Needed: the piston of a pulling cylinder, 300 a year.

Background: the cylinder relieves a robot's shoulder. Oil acts on the rod's side only; the other side holds air.

- Honed bore: 63 mm.
- Rod: a spigot 28 mm across and 12 mm long, a thread relief 4 mm long, then M24 × 1.5 that ends 38 mm from the rod's shoulder.
- Pressure: up to 300 bar in use, 350 at the safety device.
- Pull on the rod: up to 63 kN.
- Bought seal: U-cup 53 × 63 × 8 mm, with a back-up ring 1.5 mm thick.
- Bought guides: two slit rings 58 × 63 × 5.5 mm, which alone may touch the bore.
- An O-ring on the rod's spigot seals the middle and needs a smooth bore.
- It is screwed on from the air side, and nothing may stand out there.

Metal must stay off the honed bore, yet the gap behind the seal must be small or 300 bar pushes the seal into it. I make the body 62.6 mm across: 0.2 mm of gap all round, which the back-up ring closes.

It is turned from C45, 38 mm thick, so the rod's thread ends flush. The seal's groove is 10 mm wide in the middle, with the back-up ring on the air side. A guide groove 5.6 mm wide lies on each side of it, 25 mm apart, to keep the piston straight.

On the rod's side a 28 mm bore, 13 mm deep, takes the spigot and its O-ring. It is 1 mm deeper than the spigot, so the rod's shoulder seats on the face. Behind it 22 mm of M24 × 1.5 engage. Half that cylinder in shear gives about 76 MPa at 63 kN.

Two 6 mm holes, 40 mm apart in the air-side face, take a pin spanner, so nothing stands out.

CAD program (FreeCAD, mm):

```python
"""Piston. Its air-side face lies on z = 0; the rod's shoulder seats on z = 38."""

import FreeCAD as App
import Part
from FreeCAD import Vector


def pair(span):
    return [(-span / 2, 0), (span / 2, 0)]


def groove(top, floor, z, wide):
    return [(top, z), (floor, z), (floor, z + wide), (top, z + wide)]


BORE_R = 31.5
PISTON_T = 38
PISTON_LAND = 12
ROD_SEAL = (36, 46, 8)
PISTON_SEAL = (53, 63, 8)
BACK_UP_T = 1.5
SEAL_GROOVE = ROD_SEAL[2] + BACK_UP_T + 0.5
GUIDE_GAP = 0.2
GUIDE_RING = (58, 63, 5.6)
PISTON_R, PISTON_SEAL_Z, GUIDE_RINGS_Z = BORE_R - GUIDE_GAP, 14, (3.5, 28.5)
PISTON = [(12, 0), (PISTON_R, 0, 1), *groove(PISTON_R, GUIDE_RING[0] / 2, GUIDE_RINGS_Z[0], GUIDE_RING[2]), *groove(PISTON_R, PISTON_SEAL[0] / 2, PISTON_SEAL_Z, SEAL_GROOVE),
          *groove(PISTON_R, GUIDE_RING[0] / 2, GUIDE_RINGS_Z[1], GUIDE_RING[2]), (PISTON_R, PISTON_T, 1), (14, PISTON_T, 1),
          (14, PISTON_T - PISTON_LAND - 1), (12, PISTON_T - PISTON_LAND - 1)]


def spin(corners):
    """Revolves corners (r, z) about the z axis."""
    points = [Vector(r, 0, z) for r, z in corners]
    face = Part.Face(Part.makePolygon(points + points[:1]))
    return face.revolve(Vector(0, 0, 0), Vector(0, 0, 1), 360)


def chamfered(profile):
    """A turned profile's points: a corner (r, z, c) is broken by c."""
    points = []
    for before, corner, after in zip(profile[-1:] + profile, profile, profile[1:] + profile[:1]):
        if len(corner) > 2:
            here = Vector(corner[0], corner[1], 0)
            for p in (before, after):
                point = here + (Vector(p[0], p[1], 0) - here).normalize() * corner[2]
                points.append((point.x, point.y))
        else:
            points.append(corner)
    return points


def drill(spots, d, depth):
    """Drills with a conical bottom, upwards from z = 0."""
    r = d / 2
    tool = spin([(0, -0.5), (r, -0.5), (r, depth), (0, depth + 0.6 * r)])
    return [tool.translated(Vector(x, y, 0)) for x, y in spots]


piece = spin(chamfered(PISTON))

# pin spanner
result = piece.cut(drill(pair(40), 6, 7))
Part.show(result)
```
